- A rubber lip seal keeps sand out of a track sprocket's bearings. The seal turns with the sprocket; this part gives its lip a surface to run on.
- The axle stands still and is welded into the hull, so it cannot be replaced when worn. It is 30 mm in diameter here.
- Datum: a 36 mm shoulder on the axle. The first bearing's inner ring begins 13 mm outboard of it and must not be touched.
- Seal: 35 x 47 x 7 mm, lying from 5 to 12 mm outboard of the datum, its lip at 10 mm.
- The sprocket's hub, with the seal in it, is pushed on from outboard.
- 56 rpm, about 0.1 m/s at the lip, in salt water and fine sand.
- 80 needed yearly.

Rust or a worn groove would open the seal, and the axle cannot be changed. A separate ring of 316 stainless takes the wear instead. It is turned from hollow bar, and the lip's track is polished.

Outside it is 35 mm for the seal. The bore is 30.04 mm, which slides over the axle and leaves a film for retaining compound. The compound also blocks the path under the sleeve, and it lets go when heated.

It is 12 mm long. Pushed against the shoulder, it ends 1 mm short of the bearing. The outboard end is rounded by 1.5 mm, down to 32 mm. Relaxed, the lip is a millimetre or more narrower than the 35 mm it runs on, so a taper that stopped at 34 mm could nick it with its edge. The seal comes on back first, its lip pointing outboard, away from the sleeve's oncoming end, so the lip climbs on without folding. The full diameter lasts to 10.5 mm, just past the lip. From there a 30° taper to 32 mm would take 2.6 mm and reach the bearing; for a seal that comes on back first, the round is enough.

CAD program (OpenSCAD, mm):

```openscad
// Seal sleeve.

$fn = 96;

slip = 0.02;  // radial gap between axle and bore, for the retaining compound
lead_in = 0.5;
seal_d = 35;
seal_sleeve_l = 12;
lip_round = 1.5;  // leads the seal's lip on, from 32 mm
sprocket_axle_d = 30;

r = seal_d / 2;
bore = sprocket_axle_d / 2 + slip;

// The (radius, z) outline of the sleeve.
module half_section() {
    lip_steps = 24;
    lip = [for (i = [0 : lip_steps])
        let (a = 90 * i / lip_steps)
        [r - lip_round + lip_round * cos(a), seal_sleeve_l - lip_round + lip_round * sin(a)]];

    polygon(concat(
        [[bore + lead_in, 0], [r, 0]],
        lip,
        [[bore, seal_sleeve_l], [bore, lead_in]]
    ));
}

rotate_extrude() half_section();
```
